The fine focus of a wafer microscope needs a guide that lifts the objective 100 µm, straight and without friction, from a piezo stack that gives 20 µm.

Datum: lower near corner at the moving end; x toward the fixed end, y away from the objective, z up.

- Fixed end: between a roof and a sole 39 mm apart, each with M3 screws at x 48, y 4 and 12.
- Moving end: the objective's holder bears on the near face, with M3 threads at x 5, z 9 and 27. Load 3 N.
- Stack: 5 x 5 x 18 mm plus a 1 mm domed foot, 900 N. It must not be bent, and wants about 10 MPa of preload. The sole has a key hole at (37, 8) for an M3 set screw under it.
- Preload spring: 48 N, 5.5 mm across, 11 mm long, under the head of an M3 screw into the sole at (17, 8).
- Earth: an M3 screw in the fixed end.
- A cover's inner faces are at x -1 and y 17.

20 ±1 °C, clean room, 20 a year.

A parallelogram cut from one piece moves straight with no sliding parts. Its upper link is also the lever. The hinges are 31 mm apart and the stack pushes 5 mm from the fixed one, so 20 µm becomes 124 µm, of which 100 is needed.

I take 7075-T6 for its strength in thin hinges. The 16 mm thick block is milled and drilled, then wire-eroded right through, which cuts 0.5 mm webs without pushing on them.

Each hinge is 2 mm long. At 50 µm from the middle it turns 0.05 / 31 = 1.6 mrad and bends to 71,000 x 0.5 x 0.0016 / 4 = 14 MPa. The stack lifts the lever through a web of its own, so it is not bent.

The spring presses the lower link 25 mm from its fixed hinge: 48 x 25 / 5 = 240 N on the stack, or 9.6 MPa. That adds 240 / (0.5 x 16) = 30 MPa in the stack's web. The lower link's moving hinge bears the most: the spring sends 48 x 25 / 31 = 38.7 N across it, which bends its ends to 38.7 x 1 / (16 x 0.5 x 0.5 / 6) = 58 MPa, or 72 MPa with the 14 from turning. 7075-T6 yields at about 500. Spring and screw go in through a 6.2 mm hole in the lever. The moving column stays 0.5 mm clear of roof and sole.

CAD program (FreeCAD, mm):

```python
"""Focus flexure."""

import FreeCAD as App
import Part
from FreeCAD import Vector

UP, DOWN, RIGHT, FAR = Vector(0, 0, 1), Vector(0, 0, -1), Vector(1, 0, 0), Vector(0, 1, 0)


def spots(out, points):
    """Mouths of holes, each a point and the direction out of the piece."""
    return [(Vector(*point), out) for point in points]


METRIC = {3: (0.5, 3.4, 6.2, 5.5, 2.5), 4: (0.7, 4.5, 8.2, 7, 3), 5: (0.8, 5.5, 10, 8.5, 4),
          6: (1, 6.6, 11, 10, 5), 8: (1.25, 9, 14, 13, 6)}
START_D = 2.5
FLEX_L = 53
FLEX_T = 16
FLEX_H = 39
COLUMN = 10
LINK_Z, LEVER_Z, WEB, WEB_L = (0.5, 3.5), (31.5, 38.5), 0.5, 2
FOCUS_STACK_L = 18
FOCUS_STACK_W = 5
FOCUS_STACK_X = 37
FOCUS_STACK_Z = 9.5
DOME = 1
FOCUS_SPRING_SEAT = Vector(17, FLEX_T / 2, LINK_Z[1])
ROOF_HOLES = spots(UP, [(FLEX_L - COLUMN / 2, y, FLEX_H) for y in (4, 12)])
SOLE_HOLES = spots(DOWN, [(FLEX_L - COLUMN / 2, y, 0) for y in (4, 12)])
CARRIER_HOLES = spots(FAR, [(COLUMN / 2, FLEX_T, z) for z in (9, 27)])
FOCUS_SEAT = spots(DOWN, [(FOCUS_STACK_X, FLEX_T / 2, 0)])
BONDS = spots(RIGHT, [(FLEX_L, FLEX_T / 2, 14)])


def holes(mouths, d, depth):
    return [Part.makeCylinder(d / 2, depth, point, -out) for point, out in mouths]


def screw_holes(mouths, m, depth, head=0):
    """Clearance holes, counterbored so deep for the head."""
    cutters = holes(mouths, METRIC[m][1], depth)
    if head:
        cutters += holes(mouths, METRIC[m][2], head)
    return cutters


def focus_profile():
    """A parallelogram whose upper link is the lever. The stack lifts it through a platen on a web of its own, level with the lever's
    two hinges, so that the stack is neither bent nor pushed sideways."""
    fixed, root, platen = FLEX_L - COLUMN, LEVER_Z[0] - WEB_L, FOCUS_STACK_Z + FOCUS_STACK_L
    bars = [((0, COLUMN), (LINK_Z[0], LEVER_Z[1])), ((fixed, FLEX_L), (0, FLEX_H)),  # free and fixed column
            ((COLUMN + WEB_L, fixed - WEB_L), LINK_Z), ((COLUMN + 0.5, fixed - 0.5), LEVER_Z),
            ((COLUMN, COLUMN + 2.5), (root - 4, root)), ((fixed - 2.5, fixed), (root - 4, root)),  # ledges under the hinges
            ((FOCUS_STACK_X - FOCUS_STACK_W / 2, FOCUS_STACK_X + FOCUS_STACK_W / 2), (platen, root)),
            ((FOCUS_STACK_X - 5, fixed), (LINK_Z[1] + 0.5, FOCUS_STACK_Z - DOME - 0.2))]  # foot
    link_z = sum(LINK_Z) / 2
    bars.append(((COLUMN, fixed), (link_z - WEB / 2, link_z + WEB / 2)))
    for x in (COLUMN + WEB_L / 2, FOCUS_STACK_X, fixed - WEB_L / 2):
        bars.append(((x - WEB / 2, x + WEB / 2), (root, root + WEB_L)))
    boxes = [Part.makeBox(x1 - x0, FLEX_T, z1 - z0, Vector(x0, 0, z0)) for (x0, x1), (z0, z1) in bars]
    return boxes[0].multiFuse(boxes[1:]).removeSplitter()


eroded = True

if eroded:
    flexure = focus_profile()
else:
    flexure = Part.makeBox(FLEX_L, FLEX_T, FLEX_H)
    flexure = flexure.cut(holes(spots(FAR, [(FLEX_L / 2, FLEX_T, FLEX_H / 2)]), START_D, FLEX_T))  # to thread the wire

cutters = holes(ROOF_HOLES + SOLE_HOLES, 3, 9)
cutters += screw_holes(CARRIER_HOLES, 3, FLEX_T, 4.5)
cutters += holes(BONDS, 3, 7)
cutters += holes(FOCUS_SEAT, 3, FOCUS_STACK_Z + 2)
cutters += screw_holes(FOCUS_SEAT, 3, LINK_Z[1] + 0.2)
cutters += holes(spots(UP, [FOCUS_SPRING_SEAT + Vector(0, 0, 2)]), 3.8, LINK_Z[1] + 2)
cutters += holes(spots(UP, [FOCUS_SPRING_SEAT + Vector(0, 0, FLEX_H)]), METRIC[3][2], 13)  # spring and screw go in through the lever

result = flexure.cut(cutters).removeSplitter()
Part.show(result)
```
